Wheel of a compound gear in a small servo. z = 0 at its lower face.

- Driven by a steel pinion at 9.2 mm centres: 12 teeth, module 0.3, 20°, shift +0.45, teeth from z −0.35 to 1.65. The ratio is 50:12.
- Turns as one with a steel pinion on its own axis, whose lower end has ten stub teeth, 4.3 mm across, from z 5.5 to 7.5.
- A fixed hood stands inside: 7 mm across up to z 1.75, then 5.2 mm up to z 5.45.
- Another pinion, 6.1 mm across, turns 9.2 mm away from z 1.7 to 8.05. A large wheel passes overhead at z 8.05.
- 0.24 N·m at stall, up to about 1,060 rpm unloaded, greased.
- 50,000 a year.

The teeth have to mesh at the bottom while the pinion to be driven sits 5.5 mm higher, with a fixed hood between. A cup bridges that. It is turned from C360 brass in two chuckings, broached and hobbed.

- The toothed rim is 1.3 mm wide and 15.1 mm across, and ends 0.4 mm under the neighbouring pinion. The tooth force is 0.24 / 0.0075 = 32 N, light enough for brass.
- Above it the cup is 9.6 mm outside, which clears that pinion by 1.35 mm. Its 7.6 mm bore clears the hood by 0.3 mm a side.
- The bore stops at 5.8 mm and leaves an end wall of 1.7 mm. The wall is broached to the shape of the stub teeth, 0.03 mm tight across their tips, so form carries the torque and the press only holds the parts together.
- The total height is 7.5 mm, 0.55 mm under the wheel overhead.

CAD program (CadQuery, mm):

```python
"""Second wheel."""

import math
import cadquery as cq


class Gear:
    def __init__(self, module, pressure_angle, teeth, shift, tip_d, backlash):
        self.module, self.pressure_angle, self.teeth = module, pressure_angle, teeth
        self.shift, self.tip_d, self.backlash = shift, tip_d, backlash


class Stage:
    def __init__(self, wheel, pinion, face, length, stub_d, stub_l, pilot_d, end_chamfer):
        self.wheel, self.pinion, self.face, self.length = wheel, pinion, face, length
        self.stub_d, self.stub_l, self.pilot_d, self.end_chamfer = stub_d, stub_l, pilot_d, end_chamfer


WHEEL_1 = Gear(0.3, 20, 53, -0.87, 15.9, 0.04)
PINION_1, WHEEL_2 = Gear(0.3, 20, 12, 0.45, 4.45, 0.015), Gear(0.3, 20, 50, -0.77, 15.1, 0.03)
PINION_2, WHEEL_3 = Gear(0.4, 25, 10, 0.3, 5, 0.02), Gear(0.4, 25, 37, -0.77, 14.9, 0.02)
PINION_3 = Gear(0.5, 25, 10, 0.1, 6.1, 0.025)
STAGE_1 = Stage(WHEEL_1, PINION_1, face=0.8, length=2.8, stub_d=3.9, stub_l=0.8, pilot_d=3.3, end_chamfer=0.35)
STAGE_2 = Stage(WHEEL_2, PINION_2, face=1.3, length=5.5, stub_d=4.3, stub_l=2, pilot_d=3.45, end_chamfer=0.15)
STAGE_3 = Stage(WHEEL_3, PINION_3, face=3, length=9.35, stub_d=4.8, stub_l=3, pilot_d=4.1, end_chamfer=0.15)
PRESS = 0.03
CUP_D, CUP_BORE, CUP_GAP = 9.6, 7.6, 0.3  # wheel 2 reaches down over the hood, on which only its pinion bears
BUSH_PROUD = 0.25
FLOOR_Z = -2.3
END_PLAY = 0.05  # three of these on each pin
FOOT_BUSH_TOP = FLOOR_Z + BUSH_PROUD
GEAR_1_Z = FOOT_BUSH_TOP + END_PLAY
GEAR_3_Z = GEAR_1_Z + STAGE_1.length + END_PLAY
GEAR_3_TOP = GEAR_3_Z + STAGE_3.length
UPPER_BUSH_Z = GEAR_3_TOP + END_PLAY
PINION_2_Z = UPPER_BUSH_Z - 2 * END_PLAY - STAGE_2.length
WHEEL_2_Z = -0.85
CUP_L, CUP_DEPTH = PINION_2_Z + STAGE_2.stub_l - WHEEL_2_Z, PINION_2_Z + CUP_GAP - WHEEL_2_Z


def involute(angle):
    return math.tan(angle) - angle


def polar(radius, angle):
    return radius * math.cos(angle), radius * math.sin(angle)


def root_d(gear):
    return gear.module * (gear.teeth - 2.5 + 2 * gear.shift)


def half_tooth(gear, radius):
    """Half the angle that a tooth takes up at that radius."""
    pressure = math.radians(gear.pressure_angle)
    base = gear.module * gear.teeth / 2 * math.cos(pressure)
    at_pitch = (math.pi / 2 + 2 * gear.shift * math.tan(pressure) - gear.backlash / gear.module) / gear.teeth
    return at_pitch + involute(pressure) - involute(math.acos(min(1, base / radius)))


def toothed(gear, inner_d=None, outer_d=None):
    """The outline of a spur gear with a tooth on +x, between two diameters: root and tip, unless others are given."""
    inner, outer = (inner_d or root_d(gear)) / 2, (outer_d or gear.tip_d) / 2
    base = gear.module * gear.teeth / 2 * math.cos(math.radians(gear.pressure_angle))
    radii = [base + (outer - base) * share for share in (0, 0.15, 0.4, 0.7, 1)]
    foot = half_tooth(gear, inner)
    pitch = 2 * math.pi / gear.teeth
    outline = cq.Workplane("XY").moveTo(*polar(inner, -foot))
    for k in range(gear.teeth):
        middle = k * pitch
        rise = [polar(r, middle - half_tooth(gear, r)) for r in radii]
        fall = [polar(r, middle + half_tooth(gear, r)) for r in reversed(radii)]
        outline = (
            outline.lineTo(*rise[0])
            .spline(rise[1:], includeCurrent=True)
            .threePointArc(polar(outer, middle), fall[0])
            .spline(fall[1:], includeCurrent=True)
            .lineTo(*polar(inner, middle + foot))
            .threePointArc(polar(inner, middle + pitch / 2), polar(inner, middle + pitch - foot))
        )
    return outline.close()


def stub_hole(stage):
    """The broached hole of a wheel: the pinion's stub teeth, a little smaller across their lands."""
    return toothed(stage.pinion, stage.pilot_d, stage.stub_d - PRESS)


cup = cq.Workplane("XY").circle(CUP_D / 2).extrude(CUP_L)
bore = cq.Workplane("XY").circle(CUP_BORE / 2).extrude(CUP_DEPTH)
wheel = (
    toothed(WHEEL_2)
    .extrude(STAGE_2.face)
    .union(cup)
    .cut(bore)
    .cut(stub_hole(STAGE_2).extrude(CUP_L))
)

result = wheel
```
